- The removable lower front of a robot ant's head. It closes the head under the camera and gives the ant its jaw.
- Datum: the centre of the lens opening, on the plane where this part meets the upper shell. Distances run down that plane, and to either side.
- The upper shell's edge is about 53 mm long down the plane and 72 mm wide.
- Lens: half of an 11 mm round opening belongs to this part. Its axis is level, at 46 degrees to the plane.
- In the upper shell, 26.5 mm to each side: a 3 mm dowel 24 mm down, standing out 3 mm, and a hole for a 2.9 × 9.5 mm screw 32 mm down. The screw heads are 5.5 mm across.
- Taken off whenever the camera is reached.
- Hand loads only; indoors; smooth and green.
- Make 20 a year.

As a cover that comes off often, the jaw needs sure location and screws that don't spoil the face. It is a bowl about 35 mm deep with a wall 1.3 to 1.4 mm thick, sintered in PA12 open side up, so that the chin comes out smooth for coating.

Two bosses, tied to the flanks by webs, rise to the seam. Each has a 3.2 mm hole, 3.5 mm deep, that slips over its dowel. Beside it is a 3.2 mm screw hole. The screw heads seat 3 mm below the seam, at the bottom of 6 mm wells that open through the chin, so they lie out of sight and 6.5 mm of screw reaches the upper shell.

The upper edge carries half of the 11 mm lens hole. A groove 0.4 mm deep runs along the seam and hides any small step between the two shells.

The model, in build123d:

```python
"""Jaw. The lower head shell. The seam is z = 0."""

import functools
import math
from build123d import *

LEFT, RIGHT = -1, 1
UP = (Align.CENTER, Align.CENTER, Align.MIN)
DOWN = (Align.CENTER, Align.CENTER, Align.MAX)
PLAY = 0.3  # round the camera board
FIT = 0.2  # twice this is left over the end of the neck pin
LEAD_IN = 0.4
PIN_SLIP = 3.2
SLIP_DEPTH = 3.5
STOP_SLIP = 4.5
SMALL_PILOT = 1.6
LARGE_CLEAR = 3.2
M3_CLEAR = 3.4
SEAM_W, SEAM_DEEP = 0.8, 0.4  # the groove along the seam, half its width in each shell
NECK_PIN = -8.5
NECK_PROUD = 1.8
CRANIUM = ((-53, 0, 16), (48, 44, 31), 14, 0)
JAW = ((-75, 0, 1), (44.5, 36, 19.5), 5, 0)
EYES = [((-64, 28 * side, 25), (29, 12.5, 11), 8, 5 * side) for side in (LEFT, RIGHT)]
EYE_BLEND = 8
HEAD_WALL, NECK_TAB_T, NECK_TAB = 1.4, 3, (-12, 24.5, 12.5)
LENS_Z, LENS_HOLE_D, SEAM_X, SEAM_TILT = 21.5, 11, -96.5, 46
SEAM = Location(Plane((SEAM_X, 0, LENS_Z))) * Rot(0, SEAM_TILT, 0)
HEAD_SCREW, HEAD_PIN, HEAD_BOSS_Y, HEAD_BOSS_D, HEAD_BOSS_H, JAW_SEAT = 32, 24, 26.5, 9, 10, 3
HEAD_LEAD_Z, NECK_SHELF = -7, 24
XIAO_L = 21
XIAO_W = 17.8
XIAO_T = 1.2
XIAO_X = -76
XIAO_Z = 8.5
XIAO_STACK = 9
CRADLE_WALL = 2
CRADLE_AIR = 3
CRADLE_SCREW = 7.5
CRADLE_BOSS_H = 10
CRADLE_GRIP, SOLDER_ROOM, USB_ROOM = 1.5, 1.7, 13  # held at its ends, the board has its pads free; a USB-C plug is 12.35 wide at most
COAX_X = -82
COAX_Z = 30.5


def polar(start, length, angle):
    return (start[0] + length * math.cos(math.radians(angle)), start[1] + length * math.sin(math.radians(angle)))


def bore(plane, d, depth, lead_in=LEAD_IN):
    """A hole into the face at plane, with a chamfered mouth."""
    with BuildPart(plane, mode=Mode.PRIVATE) as tool:
        Cylinder(d / 2, depth, align=DOWN)
        Cone(d / 2, d / 2 + lead_in, lead_in, align=DOWN)
    return tool.part


def drill(at, out, d, depth, lead_in=LEAD_IN):
    """That hole with its mouth at a point, facing out."""
    return bore(Plane(at, z_dir=out), d, depth, lead_in)


@functools.cache
def head_body(wall):
    """Cranium, jaw and eyes as one solid, that much under size; outside, the eyes blend into the brow."""
    with BuildPart(mode=Mode.PRIVATE) as head:
        for centre, half_axes, pitch, toe_in in (CRANIUM, JAW, *EYES):
            with BuildPart(mode=Mode.PRIVATE) as lobe:
                Sphere(1, rotation=(0, 90, 90))
                scale(by=tuple(size - wall for size in half_axes))
            with Locations(Pos(centre) * Rot(0, 0, toe_in) * Rot(0, -pitch, 0)):
                add(lobe.part)
        if not wall:
            fillet([e for e in head.edges() if e.is_closed and (e @ 0.5).Z > LENS_Z], EYE_BLEND)
    return head.part


CRADLE_BACK = XIAO_X + CRADLE_AIR + CRADLE_WALL
CRADLE_W = XIAO_W + 2 * (SOLDER_ROOM + CRADLE_WALL)


@functools.cache
def head_shell():
    """The whole head before it is parted at the seam, with its bosses, camera cradle and neck tab."""
    seam = Plane(SEAM)
    with BuildPart(mode=Mode.PRIVATE) as fittings:
        with BuildSketch(seam.offset(HEAD_BOSS_H)):
            for side in (LEFT, RIGHT):
                with Locations(((HEAD_SCREW + HEAD_PIN) / 2, side * HEAD_BOSS_Y)):
                    SlotCenterToCenter(HEAD_SCREW - HEAD_PIN, HEAD_BOSS_D)
                with Locations(((HEAD_SCREW + HEAD_PIN) / 2, side * (HEAD_BOSS_Y + 10))):
                    Rectangle(5, 20)
        extrude(amount=-40)
        with Locations((CRADLE_BACK, 0, XIAO_Z)):  # the cradle: a channel, with a slotted bridge for the camera board's upper end
            Box(CRADLE_BACK - XIAO_X, CRADLE_W, 50, align=(Align.MAX, Align.CENTER, Align.MIN))
        with Locations((CRADLE_BACK - CRADLE_WALL, 0, XIAO_Z)):
            Box(CRADLE_AIR, CRADLE_W - 2 * CRADLE_WALL, 50, align=(Align.MAX, Align.CENTER, Align.MIN), mode=Mode.SUBTRACT)
        with Locations((CRADLE_BACK, 0, XIAO_Z + XIAO_L - CRADLE_GRIP)):
            Box(CRADLE_BACK - XIAO_X + XIAO_T + CRADLE_WALL, CRADLE_W, CRADLE_GRIP + CRADLE_WALL, align=(Align.MAX, Align.CENTER, Align.MIN))
        with Locations((XIAO_X - XIAO_T, 0, XIAO_Z)):  # room for the antenna's plug
            Box(CRADLE_WALL, USB_ROOM, 50, align=(Align.MAX, Align.CENTER, Align.MIN), mode=Mode.SUBTRACT)
        for y in (CRADLE_W / 2, CRADLE_WALL - CRADLE_W / 2):  # its cheeks run forward to the brow
            with BuildSketch(Plane.XZ.offset(-y)):
                heel = (SEAM_X + (LENS_Z - XIAO_Z) / math.tan(math.radians(SEAM_TILT)), XIAO_Z)
                Polygon((XIAO_X, XIAO_Z), (XIAO_X, XIAO_Z + 50), polar(heel, 35, 180 - SEAM_TILT), heel, align=None)
            extrude(amount=CRADLE_WALL, dir=(0, -1, 0))
        add(drill((COAX_X, CRADLE_W / 2, COAX_Z), (0, 1, 0), 3, CRADLE_WALL), mode=Mode.SUBTRACT)  # for the antenna's lead
        with Locations((XIAO_X + CRADLE_SCREW, 0, XIAO_Z)):
            Cylinder(3, CRADLE_BOSS_H, align=UP)
        Box(NECK_SHELF, 100, NECK_TAB_T, align=(Align.MAX, Align.CENTER, Align.MIN))  # the neck tab runs on inside as a shelf
        with Locations((XIAO_X - XIAO_T / 2, 0, XIAO_Z)):
            Box(XIAO_T + 2 * PLAY, XIAO_W + 2 * PLAY, XIAO_L + PLAY, align=UP, mode=Mode.SUBTRACT)
        add(drill((XIAO_X + CRADLE_SCREW, 0, XIAO_Z), (0, 0, -1), SMALL_PILOT, 8, 0.3), mode=Mode.SUBTRACT)
    with BuildPart(mode=Mode.PRIVATE) as room:
        add(head_body(HEAD_WALL))
        add(fittings.part, mode=Mode.SUBTRACT)
    with BuildPart(mode=Mode.PRIVATE) as groove:
        with Locations(SEAM):
            Box(200, 200, SEAM_W)
        add(head_body(SEAM_DEEP), mode=Mode.SUBTRACT)
    with BuildPart(mode=Mode.PRIVATE) as shell:
        add(head_body(0))
        add(groove.part, mode=Mode.SUBTRACT)
        with BuildSketch():
            with Locations((NECK_TAB[0], 0)):
                Ellipse(*NECK_TAB[1:])
        extrude(amount=NECK_TAB_T)
        with BuildSketch(Plane.XZ):  # a web from the tab to the back of the head
            Polygon((-20, NECK_TAB_T), (-11.5, NECK_TAB_T), (-9, 14), align=None)
        extrude(amount=5, both=True)
        add(room.part, mode=Mode.SUBTRACT)
        with Locations(Plane.YZ.offset(XIAO_X - XIAO_STACK).location * Pos(0, LENS_Z)):
            Cylinder(LENS_HOLE_D / 2, 30, align=DOWN, mode=Mode.SUBTRACT)
        with Locations((-30, 0, HEAD_LEAD_Z)):  # the slot for the lead and its plug
            Box(18, 12, 6, mode=Mode.SUBTRACT)
        with Locations((0, 0, NECK_TAB_T)):
            Hole(M3_CLEAR / 2, NECK_TAB_T)
        add(drill((NECK_PIN, 0, 0), (0, 0, -1), STOP_SLIP, NECK_PROUD + 2 * FIT), mode=Mode.SUBTRACT)
    return shell.part


with BuildPart() as jaw:
    with Locations(SEAM.inverse()):
        add(head_shell())
    split(bisect_by=Plane.XY, keep=Keep.BOTTOM)
    for side in (LEFT, RIGHT):
        add(drill((HEAD_SCREW, side * HEAD_BOSS_Y, 0), (0, 0, 1), LARGE_CLEAR, JAW_SEAT), mode=Mode.SUBTRACT)
        add(drill((HEAD_PIN, side * HEAD_BOSS_Y, 0), (0, 0, 1), PIN_SLIP, SLIP_DEPTH), mode=Mode.SUBTRACT)
        with Locations((HEAD_SCREW, side * HEAD_BOSS_Y, -JAW_SEAT)):
            Cylinder(3, 30, align=DOWN, mode=Mode.SUBTRACT)

result = jaw.part
```
